Four of these brace the foot of a robot's stand, one in the middle of each side of a 200 mm square column, so 1,200 are needed a year. Each is welded to the column face, which is 302 mm high, and to the floor plate, which runs 100 mm out from that face; anchor nuts stand 72 mm out and 120 mm to either side on two of the faces, and 20 mm out and 172 mm to either side on the other two. The column's own fillet weld to the floor plate runs along the foot of each face. The arm tilts the stand with up to 1.4 kN m, and the empty stand, about 42 kg, is lifted and lashed by these parts.

The brace spreads the tilt from the column into the plate. Two of them share it in one direction, with the middles of their feet 302 mm apart, so each takes at most 4.7 kN. On a foot of 82 x 10 mm that is about 6 MPa.

The foot runs from 10 to 92 mm out from the column and leaves 8 mm of floor plate for the weld round its end. The outer end is 12 mm high instead of running to a point, which the weld would burn away. The brace rises 246 mm up the column and narrows to 36 mm, with the top corner rounded. The inner corner is cut off by 10 mm each way to clear the column's own weld: on a square corner, one with 5 mm legs would hold the brace 5 mm off.

A 28 mm hole takes a hook or shackle. The holes lie about 58 mm below the empty stand's centre of gravity, so it must be lifted by all four braces, on legs of at least 2 m, which clear the plate on top of the column; hung from two it can tip over. Above that centre, with as much metal to the sloping edge, the holes would lie only 33 mm out from the column, and such legs would rub on the plate, which stands 20 mm out there. The column's designer is therefore asked for a label of 60 x 30 mm beside each brace: "Lift without robot, by all four". It stays in view when the robot is on, and the braces are meant to lift the empty stand only. Each hole has 18 mm of metal to the sloping edge. The part is laser-cut from 10 mm S235, hole included, and tumbled so that the edges do not cut hands. That rounds them by a few tenths of a millimetre only, and an edge with a radius smaller than a strap's thickness, 2 to 3 mm, can cut it under load. A strap therefore goes on by a hook or shackle, never through the hole itself.

CAD program (OpenSCAD, mm):

```openscad
// Gusset, drawn lying flat: x runs out from the column face, y up from the floor plate, and z through the thickness.

$fn = 96;

GUSSET_T = 10;
GUSSET_FOOT = 92;
GUSSET_HEAD = 36;
GUSSET_H = 246;
GUSSET_TOE = 12;
GUSSET_EYE = 28;
GUSSET_EYE_AT = [47, 62];
GUSSET_SNIPE = 10;  // cut off the inner corner each way, to clear the column's own weld

// lean of the sloping edge from upright, and how far back from the head corner its rounding starts
lean = atan2(GUSSET_FOOT - GUSSET_HEAD, GUSSET_H - GUSSET_TOE);
setback = GUSSET_T * tan(45 - lean / 2);

module outline() {
    difference() {
        hull() {
            polygon([
                [GUSSET_SNIPE, 0],
                [GUSSET_FOOT, 0],
                [GUSSET_FOOT, GUSSET_TOE],
                [0, GUSSET_H],
                [0, GUSSET_SNIPE]
            ]);
            translate([GUSSET_HEAD - setback, GUSSET_H - GUSSET_T])
                circle(r = GUSSET_T);
        }
        translate(GUSSET_EYE_AT)
            circle(d = GUSSET_EYE);
    }
}

linear_extrude(height = GUSSET_T)
    outline();
```
